Under the earthed steel roof of a server power supply, tall live parts come within a few millimetres of the metal. This part adds insulation there. Millimetres: x from the left side, y back from the front, z from the underside.
- Roof underside z37.9.
- Live heat sink: highest fin x10.2–26.3, y33–106, top z34.2.
- Capacitor can: x27–57, y84–124, top z35.9.
- Transformer: x17.5–50.5, y128.5–158.5, top z33.6.
- Choke: x27.5–55.5, y62.7–78.7, top z34.6.
- A steel flange lies against the roof up to x9.
- A moving latch plate reaches back to y27; its spring lies on the right wall from x66.2.
- It must stay up without fasteners. Up to 400 V, hot air, flame-retardant; 100,000 a year.

The capacitor can is the tightest spot, 2.0 below the steel. A film 0.25 thick takes little of that and leaves 1.75 of air.

It is flame-retardant polyester, die-cut and stuck to the roof, so no fastener has to pierce the insulation.

One plain rectangle, 54 × 128, covers all four tall parts. Its left edge is at x 10, clear of the steel flange, so the film lies flat on the roof. Its front edge at y 32 starts just ahead of the heat sink and 5 behind the latch plate. The right edge at x 64 stays 2.2 from the latch spring at rest, and the rear edge at y 160 passes the transformer. Corners are rounded to 2, so they don't lift as easily as sharp ones.

The model, in FreeCAD:

```python
"""Cover film. Insulation under the cover, over the sink, the choke, the capacitor's can and the transformer.
x and y are those of the power supply; z = 0 is the film's underside, which lies at z37.65 in the supply."""

import FreeCAD as App
import Part
from FreeCAD import Vector

LINER_T = 0.25
COVER_FILM_X = (10, 64)
COVER_FILM_Y = (32, 160)

(x0, x1), (y0, y1) = COVER_FILM_X, COVER_FILM_Y

film = Part.makeBox(x1 - x0, y1 - y0, LINER_T, Vector(x0, y0, 0))
upright = [
    e for e in film.Edges
    if abs(e.Vertexes[0].Z - e.Vertexes[1].Z) > LINER_T / 2
]
film = film.makeFillet(2, upright)

result = film
Part.show(result)
```
